- End plate of a pulsed magnet coil. One below and one above clamp the stack; 80 a year.
- Datum: coil axis and the face that meets the coil's cooling plate; x right, y rearward, mm.
- Cooling plate: 140 across. An 8 mm tube on it stands 8 proud towards this part, at radius 50 round the rear half, then straight forward at x ±50 and out at the front.
- Coil former: a spigot 63.8 across and 14 long, to be centred.
- Clamp: four M8 bolts at (±75, ±60), 3 kN each.
- The lower one stands on a steel deck with a 140 hole and a 10 slit to the rear. It has to tie the deck together across that slit without closing a metal turn.
- On the upper one rests the 68 mm collar of a bore liner.
- A panel stands 81 behind the axis.
- The coil can reach 100 °C and 2,000 V.

A metal plate here would be a shorted turn and would bridge the deck's slit. I use G10 laminate, which insulates and is strong in bending, milled from 15 mm sheet.

The outline is 180 x 160 mm. It overlaps the deck's hole by 20 mm at the sides and 10 mm front and rear, has two bolts on each side of the slit, and stays 1 mm off the panel.

A U-shaped groove takes the tube. It is 9 mm wide and 8.5 mm deep, so the clamp presses on the flat cooling plate and never on the tube. The U is symmetrical, so the same part turned over fits the other end.

Under the groove 6.5 mm remains, the weakest place. A front bolt pulls 3 kN up to 29.5 mm from it. Spread over the 80 mm straight, that is 3,000 x 29.5 x 6/(80 x 6.5²) = 157 MPa, under half of what G10 bears.

The 64 mm bore fits the spigot with 0.2 mm of play and leaves the liner's collar a 2 mm ledge.

The model, in build123d:

```python
"""Cheek."""

from build123d import *

CLEAR = {4: 4.5, 5: 5.5, 6: 7.5, 8: 9, 10: 11}  # clearance hole for each screw size; only M8 is used here
SPIGOT_D = 64
CHEEK_W, CHEEK_D, CHEEK_T, CHEEK_R, GROOVE_W, GROOVE_DEPTH = 180, 160, 15, 8, 9, 8.5
TIE_X = 75
TIE_Y = 60
LOOP_R = 50
SIDES = (-1, 1)


def corners(x, y, middle=0):
    return [(i * x, middle + j * y) for j in SIDES for i in SIDES]


def holes(d, points):
    with Locations(*points):
        Circle(d / 2, mode=Mode.SUBTRACT)


with BuildPart() as cheek:
    with BuildSketch():
        RectangleRounded(CHEEK_W, CHEEK_D, CHEEK_R)
        Circle(SPIGOT_D / 2, mode=Mode.SUBTRACT)
        holes(CLEAR[8], corners(TIE_X, TIE_Y))
    extrude(amount=-CHEEK_T)
    with BuildSketch():  # groove for the cooling tube
        with Locations((0, -CHEEK_D / 2)):
            SlotCenterToCenter(CHEEK_D, 2 * LOOP_R + GROOVE_W, rotation=90)
            SlotCenterToCenter(CHEEK_D, 2 * LOOP_R - GROOVE_W, rotation=90, mode=Mode.SUBTRACT)
    extrude(amount=-GROOVE_DEPTH, mode=Mode.SUBTRACT)

result = cheek.part
```
